- Carries one probe that reads the height of a levitated shaft from below.
- Datum: the shaft's end face, z = 0. The probe's tip belongs at z = −0.5, on the axis.
- Probe: M6 × 0.75, 12 mm long, 2 g, with a 1.13 mm coax lead from its lower end. It must be adjustable in height and lockable.
- The holder mounts under an electromagnet, 96 mm across, whose lower face is at z = −5.4. Four M4 screws on an 88 mm circle, at 0° and every 90°, hold both.
- The lead returns upward at 225°, into an 8 mm wide channel in the magnet's side that reaches in to radius 42 mm.
- A housing of 106 mm bore surrounds it.
- Purged vacuum; 300 a year.

With only a 2 g probe to carry, a flat plate is enough. It is laser-cut from 3 mm stainless 304, 100 mm across, which leaves 3 mm a side in the housing.

The centre hole is tapped M6 × 0.75. Three millimetres of thread give four turns, so the probe is screwed to its gap against a gauge and locked with a thin nut underneath. Its tip then stands 4.9 mm above the plate.

Four 4.5 mm holes share the magnet's screws, so the plate needs no fasteners of its own. An open notch, 8 mm wide, lets the lead pass from the underside up into the magnet's channel. It reaches in to radius 38 mm, 4 mm deeper than the channel, which gives the lead room to bend. Tumbling takes the burr off the notch.

The model, in CadQuery:

```python
"""Probe holder. Here z = 0 is the plate's underside, 8.4 mm below the shaft's end face."""

import cadquery as cq

CLEAR = {3: 3.4, 4: 4.5, 5: 5.5, 6: 6.6, 8: 9, 10: 11, 12: 13}
POT_SCREWS = {"m": 4, "circle": 88, "count": 4, "start": 0}
CORE_D = 96
PROBE_D = 6
MOTOR_WAY = 225
FLUTE_W = 8
HOLDER_NOTCH_R = 42
HOLDER_D = 100
HOLDER_T = 3


def notch(r, angle, width, z0, z1):
    """A way for leads along the axis, open outward from a round end centred at r."""
    return (
        cq.Workplane("XY", origin=(0, 0, z0))
        .center(r + CORE_D / 4, 0)
        .slot2D(CORE_D / 2 + width, width)
        .extrude(z1 - z0)
        .rotate((0, 0, 0), (0, 0, 1), angle)
    )


holder = (
    cq.Workplane("XY")
    .circle(HOLDER_D / 2)
    .extrude(HOLDER_T)
    .faces(">Z")
    .workplane(origin=(0, 0, HOLDER_T))
    .hole(PROBE_D)
    .faces(">Z")
    .workplane(origin=(0, 0, HOLDER_T))
    .polarArray(POT_SCREWS["circle"] / 2, POT_SCREWS["start"], 360, POT_SCREWS["count"])
    .hole(CLEAR[POT_SCREWS["m"]])
    .cut(notch(HOLDER_NOTCH_R, MOTOR_WAY, FLUTE_W, 0, HOLDER_T))
)

result = holder
```
